In a chest compressor, this tube surrounds a ball screw and guides the pad's foot over 194 mm of travel. The screw takes the thrust; the tube takes side load and keeps the screw from turning, against up to 1.5 N·m. Heights count from the tube's lower end, which stands in the foot: a 4 mm cross pin at 4 mm joins tube, foot and screw, and an O-ring of 35 mm bore and 2.5 mm cord sits at 7.5 to 10 mm. An acetal bush guides it, round at 36.1 mm, with four flats 34.3 mm apart in its lowest 16.5 mm only; above them it is round all the way, to take the sensing ring. At the bottom of travel the bush starts at 155 mm; at the top a fixed ring of 33.6 mm bore stands at 183 mm, and a buffer may give 2.5 mm more. A 28.5 mm rotor shoulder must then pass inside. A steel sensing ring, 36 mm outside and 4 mm high, goes flush on the top end. Each year takes 1,500.

The flats run the whole length, so they come with a drawn 6061-T6 profile, and the round lands between them are turned to 36 mm. The anodised skin then slides on the acetal.

Length is the tight choice. At 179.5 mm the tube keeps 24.5 mm in its bush at the bottom, where the sensing ring stays 4 mm above the bush's flats. At the top, with the buffer squeezed 2.5 mm, it stops 1 mm short of the fixed ring.

The 30.5 mm bore passes the rotor's shoulder with 1 mm a side and leaves 1.75 mm of wall under the flats. Each flat is 2 x √(18² - 17²) = 11.8 mm wide, so 1.5 N·m puts about 64 N on the edge of each of the four.

The top 4 mm is turned to 33 mm as a seat for the sensing ring. A groove with a 35 mm floor holds the O-ring, and the cross pin's hole is drilled through both walls.

The part in CadQuery (millimetres):

```python
"""Piston tube. Its lower end, from which the text counts heights, lies at z = 223.5."""

import cadquery as cq

DISC_Z = 219.5
DISC_T = 4
COLLAR_Z = 231
CROSS_PIN_Z = 227.5
TUBE_D, TUBE_FLATS, TUBE_BORE, TUBE_TOP = 36, 34, 30.5, 403
STOP_SEAT = 33
STOP_H = 4
FOOT_RING = (35, 2.5)


def ring(outer, inner, low, high):
    return cq.Workplane("XY", origin=(0, 0, low)).circle(outer / 2).circle(inner / 2).extrude(high - low)


def turned(profile):
    """A piece revolved about z from (diameter, z) corners."""
    return (
        cq.Workplane("XZ")
        .polyline([(d / 2, z) for d, z in profile])
        .close()
        .revolve(360, (0, 0), (0, 1))
    )


def cross_pin_hole():
    return cq.Workplane("XZ", origin=(0, 0, CROSS_PIN_Z)).circle(4 / 2).extrude(30, both=True)


TUBE_Z, STOP_Z = DISC_Z + DISC_T, TUBE_TOP - STOP_H
TUBE_OUT = [(TUBE_D - 1, TUBE_Z), (TUBE_D, TUBE_Z + 0.5), (TUBE_D, STOP_Z), (STOP_SEAT, STOP_Z), (STOP_SEAT, TUBE_TOP - 0.3), (STOP_SEAT - 0.6, TUBE_TOP)]
TUBE_IN = [(TUBE_BORE, TUBE_Z), (TUBE_BORE, TUBE_TOP)]
FOOT_RING_GROOVE = (FOOT_RING[0], COLLAR_Z, COLLAR_Z + FOOT_RING[1])


def groove_outside(d, low, high):
    return ring(d + 10, d, low, high)


flats = (
    cq.Workplane("XY", origin=(0, 0, TUBE_Z))
    .rect(TUBE_FLATS, TUBE_FLATS)
    .extrude(TUBE_TOP - TUBE_Z)
    .rotate((0, 0, 0), (0, 0, 1), 45)
)

result = (
    turned(TUBE_OUT + TUBE_IN[::-1])
    .intersect(flats)
    .cut(cross_pin_hole())
    .cut(groove_outside(*FOOT_RING_GROOVE))
)
```
